- One of two separate blades of a small drone's rotor, which turns anticlockwise seen from above. The blade swings freely on its post, so that it folds.
- Datum: the post's axis at the face that the blade rests on.
- Post: 3.0 mm across, 4.4 mm high, 5 mm from the rotor's axis. A screw head 4.8 mm across closes its top.
- Motor bell below: 18 mm across, top at the datum, but for a hub 3.8 mm across on the rotor's axis, which with the shaft's end stands 1 mm higher. The blade also lies across it when folded.
- Room: the next rotor's axis is 130 mm away, with an equal rotor on it.
- Duty: up to 10,500 rpm, where the pair should lift 1.1 N for no more than 0.0095 N m.
- It hits walls and furniture.
- 800,000 a year, four to a craft.

At 10,500 rpm a blade of about 0.7 g, with its centre 30 mm from the axis, pulls on its post with 0.0007 x 1,100² x 0.030 = 25 N. The eye's two sides have 2 x 1.1 x 4.3 = 9.5 mm², so the stress is only 3 MPa. Knocks matter more, and nylon bends where a brittle plastic would snap. It is injection moulded.

The tip is 58.7 mm from the post, which keeps the tip circle just inside half the distance to the next rotor. The blade is twisted from about 23° near the root to 10° at the tip, because the tip moves faster. The chord is widest, about 15 mm, some 22 mm out. Thickness falls from about 1.6 to 0.75 mm, with a round nose and a 0.5 mm trailing edge.

The eye is 4.3 mm high on a 4.4 mm post, so the screw tightens on the post and the blade stays free. The blade dips below the datum only beyond the bell.

The model, in CadQuery:

```python
"""Blade anticlockwise."""

import math
import cadquery as cq

BLADE_POST_D = 3
BLADE_EYE_D = 5.4
BLADE_EYE_HIGH = 4.3
BLADE_PLAY = 0.2
CAMBER = 0.04
BLADE_EDGE = 0.5  # the finest trailing edge that the mould fills
BLADE_ROWS = [
    (1.0, 2.1, 3.6, -2.1, 1.9, 1.7),
    (5, 3.1, 3.8, -2.5, 1.2, 1.65),
    (9.5, 4.9, 3.9, -3.7, 0.4, 1.45),
    (15, 6.8, 4.0, -5.8, -1.3, 1.25),
    (22, 7.1, 4.0, -7.2, -1.4, 1.1),
    (32, 6.7, 3.9, -7.3, 0.1, 1.0),
    (44, 5.4, 3.8, -5.7, 1.5, 0.85),
    (53, 4.1, 3.8, -3.9, 2.3, 0.8),
    (58.7, 3.2, 3.8, -2.6, 2.8, 0.75),
]
AEROFOIL = [(0, 0, 0.2), (0, 0, 0.9), (0.25, 1.7, 1.5), (0.62, 1.3, 0.75)]  # control points: shares of the chord, of the camber, of the thickness


def turned(profile):
    """A body of revolution about the z axis, from its corners (radius, z)."""
    return cq.Workplane("XZ").polyline(profile).close().revolve(360, (0, 0), (0, 1))


def even(rows, count):
    """Rows at even steps of x, on curves that pass through the given ones and never overshoot them."""
    rates = [[(v - u) / (b[0] - a[0]) for u, v in zip(a, b)] for a, b in zip(rows, rows[1:])]
    slopes = [rates[0], *([2 * p * q / (p + q) if p * q > 0 else 0 for p, q in zip(a, b)] for a, b in zip(rates, rates[1:])), rates[-1]]
    out = []
    for i in range(count):
        x = rows[0][0] + i * (rows[-1][0] - rows[0][0]) / (count - 1)
        k = min(sum(r[0] <= x for r in rows[1:]), len(rows) - 2)
        h = rows[k + 1][0] - rows[k][0]
        t = (x - rows[k][0]) / h
        out.append([(1 + 2 * t) * (1 - t) ** 2 * a + t * (1 - t) ** 2 * h * p + t * t * (3 - 2 * t) * b + t * t * (t - 1) * h * q
                    for a, b, p, q in zip(rows[k], rows[k + 1], slopes[k], slopes[k + 1])])
    return out


def blade_line(row, way):
    """Control points (y, z) from the leading to the trailing edge: of the upper face (1) or the lower one (-1)."""
    _, y0, z0, y1, z1, thick = row
    camber = CAMBER * math.hypot(y1 - y0, z1 - z0)
    points = [(y0 + (y1 - y0) * s, z0 + (z1 - z0) * s + camber * c + way * t * thick / 2) for s, c, t in AEROFOIL]
    return [*points, (y1, z1 + way * BLADE_EDGE / 2)]


def make_blade_anticlockwise():
    """A twisted aerofoil along +x, round at its nose and fine at its trailing edge, with the eye that swings on the bell's post."""
    sections = []
    for row in even(BLADE_ROWS, 16):
        upper, lower = blade_line(row, 1), blade_line(row, -1)
        section = (
            cq.Workplane("YZ", origin=(row[0], 0, 0))
            .bezier(upper)
            .lineTo(*lower[-1])
            .bezier(lower[::-1])
            .close()
        )
        sections.append(section.val())
    blade = cq.Workplane(obj=cq.Solid.makeLoft(sections))

    r, bore = BLADE_EYE_D / 2, (BLADE_POST_D + BLADE_PLAY) / 2
    eye = turned([(0, 0), (r, 0), (r, BLADE_EYE_HIGH - 0.2), (r - 0.2, BLADE_EYE_HIGH), (0, BLADE_EYE_HIGH)])
    hole = turned([(0, 0), (bore + 0.2, 0), (bore, 0.3), (bore, BLADE_EYE_HIGH), (0, BLADE_EYE_HIGH)])
    return blade.union(eye).cut(hole)


result = make_blade_anticlockwise()
```
